- The elbow of a 3 kg robot arm: holds the elbow drive and the forearm's roll drive.
- Datum: elbow axis (y) at the arm's mid-plane; x forward, z up.
- Elbow drive at y = 84: Ø68 spigot, eight M3 on Ø84. Its 40 mm square motor reaches in to y = -25.
- Cable pivot at y = -56: Ø70 pilot, 2 deep, four M4 on Ø51; eight leads enter through its middle.
- Roll axis along x at z = 60. Its reducer, 30 mm long, has a Ø62 pilot and eight M3 on Ø54; the turning forearm starts at x = 61.
- Roll motor: 40 mm square, 101 long, 37 mm off the roll axis; belt to be tensioned; 19 W of heat. Its 6 mm plate bears at x = 4, on four M5.
- Rear cover at x = -92: three M4. It takes in the last 11 mm of the roll motor.
- Three saddles along the far wall, at x = -21, -52 and -83, hold the leads and the wrist's two connectors, each by an M5 screw from outside.
- Links on both sides leave y = -57 to 89.
- Torque peaks: 60 N m elbow, 34 roll. Elbow stop: 7 kN at radius 66, y = 83, on faces 43° and 91° up from x.
- Coolant mist. 300 a year.

Two drives cross here at right angles, so the casting is a Ø110 barrel along the elbow axis, blended into a box that holds the roll motor and narrows forward to a Ø108 round nose.

A356 in sand suits 300 a year. It also carries heat: the roll motor's plate lies on two milled pads inside, which lead its 19 W into the walls. Those are about 5 mm thick.

Between box and nose stands a bulkhead, 11 mm thick, with the roll reducer's pilot in front. The reducer's screws come from behind, through 7 mm of metal. Their seats are milled 2 mm deep, to x = 27, so the barrel's hollow ends at x = 25, level with the box's: if it ran on to 27, it would leave 9 mm of bulkhead below about z = 42, and the seats of the two lowest screws would have no stock to mill. The box is open at the rear, so the motor, belt and connectors go in from there, and a cover closes it. A threaded hole in the far wall takes a set screw that pushes the motor's plate to tension the belt.

The cable hole is cored to Ø38 and rounded by 4 mm where the leads bend in. A cast lug, 48 degrees long at radius 60 to 72, takes the stop's blow on either end.

The part in CadQuery (millimetres):

```python
"""Elbow housing."""

import math
import cadquery as cq

roll_z = 60  # J4, the roll axis, above J3, the elbow axis
J3_low, J3_high = -70, 190  # degrees from the upright, level, straight posture
origin = (0, 0)
roll_axis = (0, roll_z)
draft = 1.5  # of cast walls, degrees
stock = 2  # on cast faces that are machined
lead = 0.5
drill_point = 140
thread_pitch = {3: 0.5, 4: 0.7, 5: 0.8}
screw_clear = {3: 3.4, 5: 5.5}
counterbore = {5: 9.5}
mark_d, mark_length = 3, 4  # a notch in a rim; two of them line up across a joint at its zero


def ring(d, count, start=0.0, centre=origin):
    """Spots at even steps on a circle."""
    return [polar(d / 2, start + 360 * k / count, centre) for k in range(count)]


def polar(r, angle, centre=origin):
    return (centre[0] + r * math.cos(math.radians(angle)), centre[1] + r * math.sin(math.radians(angle)))


def four(u, v, centre=origin):
    """The corners of a rectangle, u and v to each side."""
    return [(centre[0] + a, centre[1] + b) for a, b in ((u, v), (-u, v), (-u, -v), (u, -v))]


def oblong(length, width, corner, spot=origin):
    return [(*c, corner) for c in four(length / 2, width / 2, spot)]


def facing(way, at=0.0, spot=origin):
    """The plane that looks along way ("+Y"), at that coordinate, with its origin on spot."""
    out, k = int(way[0] + "1"), "XYZ".index(way[1])
    return cq.Plane((*spot[:k], at, *spot[k:]), (1, 0, 0) if k else (0, out, 0), tuple(out * (i == k) for i in range(3)))


hat_20_circle, hat_20_screw = 84, 3
hat_17_spline, hat_17_spline_circle, hat_17_spline_screw, hat_17_length = 62, 54, 3, 30
hat_screws = 8
adapter_spigot = 68
journal_collar, journal_circle, journal_screw = 70, 51, 4
mouth_d, mouth_radius = 38, 4  # the cables' way from a link journal into its housing is cored, and rounded where they bend into it
journal_pilot = 2


def hat_spots(d, centre=origin):
    return ring(d, hat_screws, 180 / hat_screws, centre)


cover_screw = 4
stop_thickness = 12
overrun = 1
large_clip = (20, 14)  # bore, reach
small_clip = (12, 11)
tie_size = 5
coupler_size = (10, 20)
coupler_socket = 16
coupler_clip = (coupler_size[1], 16)


def clip_height(bore):
    """From the saddle's seat to the middle of the harness."""
    return bore / 2 + 1


end_wall = 11
elbow_near, elbow_far, elbow_radius, elbow_flange, elbow_wall = 84, -56, 55, 59, 5
elbow_half, elbow_z, elbow_corner, elbow_back, elbow_nose, nose_radius, elbow_blend = 55, (21, 122), 13, -92, 60, 54, 6
stop_middle, stop_half = -53, 25  # half degrees to each side
lug_radii, lug_y = (elbow_flange + 1, 72), (77, 88)
lug_angles = (stop_middle + stop_half - J3_low + overrun, 360 + stop_middle - stop_half - J3_high - overrun)
elbow_mark, roll_mark = 200, 135  # degrees round the barrel's far end and round the nose
root_x, root_pilot = elbow_nose + 1, 3
roll_seat = root_x + root_pilot
bulkhead = (27, roll_seat - hat_17_length + 2)
roll_pads = [oblong(40, 13, 4, (-16, 97.5)), oblong(22, 29, 4, (42, 52.5))]
roll_pad_x, roll_pad_thread, roll_plate_thickness, roll_plate_screw = 4, 12, 6, 5
roll_plate_spots, roll_motor_x = [(-10, 37), (-22, 37), (37, -13), (37, 0)], roll_pad_x - roll_plate_thickness
roll_pad_spots = [(y, roll_z + z) for y, z in roll_plate_spots]
elbow_cover_spots = [(0, 110), (-20, 32), (20, 32)]
vent_spot, vent_z = (20, 40), 120  # a screw closes this port into the motor bay
elbow_harness_y, coupler_x, clip_web = -35, -44, 4
elbow_clips = [(large_clip, -21), (coupler_clip, coupler_x - coupler_socket / 2), (small_clip, -83)]
elbow_clip_seats = [((x, roll_z + reach), elbow_harness_y - clip_height(bore) - elbow_far) for (bore, reach), x in elbow_clips]  # spot, height
roll_screw_spots = hat_spots(hat_17_spline_circle, roll_axis)


def outline(corners, plane):
    """A closed wire through corners (u, v); a third number rounds the corner."""
    wire = cq.Wire.makePolygon([cq.Vector(*c[:2]) for c in corners], close=True)
    for c in corners:
        if len(c) > 2:
            corner = cq.selectors.NearestToPointSelector((*c[:2], 0)).filter(wire.Vertices())
            wire = wire.fillet2D(c[2], corner)
    return cq.Workplane(plane).newObject([wire.moved(cq.Location(plane))]).toPending()


def spun(profile, plane):
    """A profile (radius, height) revolved about the plane's normal."""
    return outline(profile, cq.Plane(plane.origin, plane.xDir, -plane.yDir)).revolve(360, (0, 0, 0), (0, 1, 0))


def peg(way, at, spot, d, length, edge=0.0, slope=draft):
    """A drafted boss, d across at its root."""
    tip = (d / 2 - length * math.tan(math.radians(slope)), length)
    return spun([(0, 0), (d / 2, 0), (*tip, edge) if edge else tip, (0, length)], facing(way, at, spot))


def cable_mouth(at, spot):
    r, wide = mouth_d / 2, mouth_d / 2 + mouth_radius + 0.5
    return spun([(0, 0), (r, 0), (r, end_wall, mouth_radius), (wide, end_wall), (wide, end_wall + 1), (0, end_wall + 1)], facing("+Y", at, spot))


def holes(way, at, spots, walls):
    """Drilled holes with these walls (radius, height), down to the drill's point."""
    r, z = walls[-1]
    profile = [(0, 0), *walls, (0, z - r / math.tan(math.radians(drill_point / 2)))]
    return cq.Compound.makeCompound([spun(profile, facing(way, at, spot)).solids().val() for spot in spots])


def tapped(way, at, spots, size, depth, runout=3):
    """Threaded holes; runout: pitches that the drill goes deeper."""
    pitch = thread_pitch[size]
    r = (size - pitch) / 2
    walls = [(size / 2, 0), (size / 2, -depth), (r, -depth)]
    if runout:
        walls.append((r, -depth - runout * pitch))
    return holes(way, at, spots, walls)


def drilled(way, at, spots, size, depth, sunk=0):
    """Clearance for that screw; sunk: its counterbore."""
    r = screw_clear[size] / 2
    walls = [(r, -sunk), (r, -depth)]
    if sunk:
        walls = [(counterbore[size] / 2, 0), (counterbore[size] / 2, -sunk)] + walls
    return holes(way, at, spots, walls)


def bored(way, at, spot, d, depth, fit=False):
    """A flat-bottomed bore; fit: H7, with a lead-in."""
    mouth = [(d / 2 + lead, 0), (d / 2, -lead)] if fit else [(d / 2, 0)]
    return spun([(0, 0), *mouth, (d / 2, -depth), (0, -depth)], facing(way, at, spot))


def pocket(way, at, spot, length, width, corner, depth):
    return outline(oblong(length, width, corner), facing(way, at, spot)).extrude(-depth)


def elbow_section(x, half, bottom, top, upper, lower):
    return outline([(half, bottom, lower), (half, top, upper), (-half, top, upper), (-half, bottom, lower)], facing("+X", x))


def elbow_body():
    """The box over the J4 motor, drawn out into the round nose."""
    bottom, top = elbow_z
    nose = lambda x, r, more: elbow_section(x, r, roll_z - r - more, roll_z + r + more / 4, r - 0.5 - 3 * more, r - 0.5 - more)
    sections = [elbow_section(0, elbow_half + 0.5, -40, top, elbow_corner, 30), elbow_section(14, elbow_half + 0.25, -36, top - 0.3, elbow_corner, 32),
                elbow_section(27, elbow_half, -28, top - 1, elbow_corner + 2, 38), nose(40, nose_radius + 0.7, 9), nose(50, nose_radius + 0.3, 2.2), nose(elbow_nose, nose_radius, 0)]
    box = elbow_section(0, elbow_half + 0.5, bottom, top, elbow_corner, elbow_corner).extrude(elbow_back, taper=1)
    return box.union(cq.Solid.makeLoft([s.val() for s in sections]))


def elbow_skin():
    # the box meets the barrel all round above the elbow axis
    skin = (
        elbow_body()
        .union(peg("+Y", -elbow_near, origin, 2 * elbow_radius, 2 * elbow_near, slope=0))
        .faces("%CYLINDER").edges().filter(lambda e: e.Center().z > 1)
        .fillet(elbow_blend)
    )
    skin = skin.cut(cq.Workplane(facing("-Y", elbow_far)).rect(400, 400).extrude(60))
    flange = spun([(0, elbow_near - 19), (elbow_radius - 1, elbow_near - 19), (elbow_flange, elbow_near - 11, 6), (elbow_flange, elbow_near), (0, elbow_near)], facing("+Y"))
    lug = (
        outline([(50, elbow_near), (lug_radii[0], elbow_near), (lug_radii[0], lug_y[1]), (lug_radii[1], lug_y[1]), (lug_radii[1], lug_y[0], 1), (50, lug_y[0] - 7)], facing("+Z"))
        .revolve(lug_angles[1] - lug_angles[0], (0, 0, 0), (0, 1, 0))
        .rotate((0, 0, 0), (0, 1, 0), -lug_angles[1])
    )
    return skin.union(flange).union(lug)


def elbow_room():
    bottom, top = elbow_z
    back = bulkhead[0] - stock
    room = (
        peg("+Y", elbow_far + end_wall, origin, 2 * (elbow_radius - elbow_wall - 0.5), elbow_near - elbow_far - 23, 4, 0)
        .cut(outline(oblong(80, 130, 4, (back + 40, 70)), facing("-Y", 60)).extrude(120))  # level with the box's end, so that every screw's seat has its stock
        .union(elbow_section(back, elbow_half - elbow_wall + 0.3, bottom + elbow_wall, top - elbow_wall - 0.7, 8, 8).extrude(-(back - elbow_back + 10), taper=0.7))
        .cut(peg("+Y", elbow_far, origin, 76, end_wall, 2))
        .union(cable_mouth(elbow_far, origin))
        .cut(peg("-Z", vent_z, vent_spot, 13, 7, 1.5))
    )
    for spot, height in elbow_clip_seats:
        room = room.cut(peg("+Y", elbow_far, spot, 17, height, 1.5))
    for pad in roll_pads:
        room = room.cut(outline(pad, facing("+X", roll_pad_x - stock)).extrude(bulkhead[0] - roll_pad_x + 1, taper=-1))
    for y, z in elbow_cover_spots:
        boss = outline(oblong(11, 22, 5, (y, z + math.copysign(6, z - roll_z))), facing("+X", elbow_back - 20)).extrude(38)
        room = room.cut(boss.faces(">X").edges().fillet(3))
    return room


def elbow_nose_room():
    return peg("-X", elbow_nose + 5, roll_axis, 2 * nose_radius - 14, elbow_nose + 5 - bulkhead[1], 3)


elbow_cuts = [
    bored("+Y", elbow_near, origin, adapter_spigot, 14, True),
    tapped("+Y", elbow_near, hat_spots(hat_20_circle), hat_20_screw, 9),
    # where a journal is screwed to the housing: its pilot and its screws
    bored("-Y", elbow_far, origin, journal_collar, journal_pilot, True),
    tapped("-Y", elbow_far + journal_pilot, ring(journal_circle, 4, 45), journal_screw, 2 * journal_screw + 4),
    *[drilled("-Y", elbow_far, [spot], tie_size, height + 1, height - clip_web) for spot, height in elbow_clip_seats],
    # a set screw pushes the J4 motor's plate, to tension the belt
    tapped("-Y", elbow_far, [(roll_motor_x + roll_plate_thickness / 2, roll_z + 37)], 4, 8),
    pocket("-X", roll_pad_x - stock, (-16, 93.5), 58, 22, 10.5, stock),
    pocket("-X", roll_pad_x - stock, (37, 53), 22, 46, 10.5, stock),
    drilled("+X", bulkhead[1] + 2, roll_pad_spots, roll_plate_screw, bulkhead[1] + 2 - roll_pad_x - roll_pad_thread),
    tapped("+X", roll_pad_x + roll_pad_thread, roll_pad_spots, roll_plate_screw, roll_pad_thread + stock + 1.7, 0),
    bored("-Y", elbow_far, polar(elbow_radius, elbow_mark), mark_d, mark_length),
    bored("+X", elbow_nose, polar(nose_radius, roll_mark, roll_axis), mark_d, mark_length),
    bored("+X", bulkhead[1], roll_axis, hat_17_spline, 2, True),
    bored("+X", bulkhead[1] - 2, roll_axis, 44, 10),
    drilled("+X", bulkhead[1] - 2, roll_screw_spots, hat_17_spline_screw, 10),
    *[bored("-X", bulkhead[0] - stock, spot, 9, stock) for spot in roll_screw_spots],
    tapped("-X", elbow_back, elbow_cover_spots, cover_screw, 10),
    bored("+Z", vent_z + 3, vent_spot, 11, 3),
    tapped("+Z", vent_z, [vent_spot], 5, 10),
]

part = elbow_skin().cut(elbow_room()).cut(elbow_nose_room())
for cutter in elbow_cuts:
    part = part.cut(cutter)

result = part
```
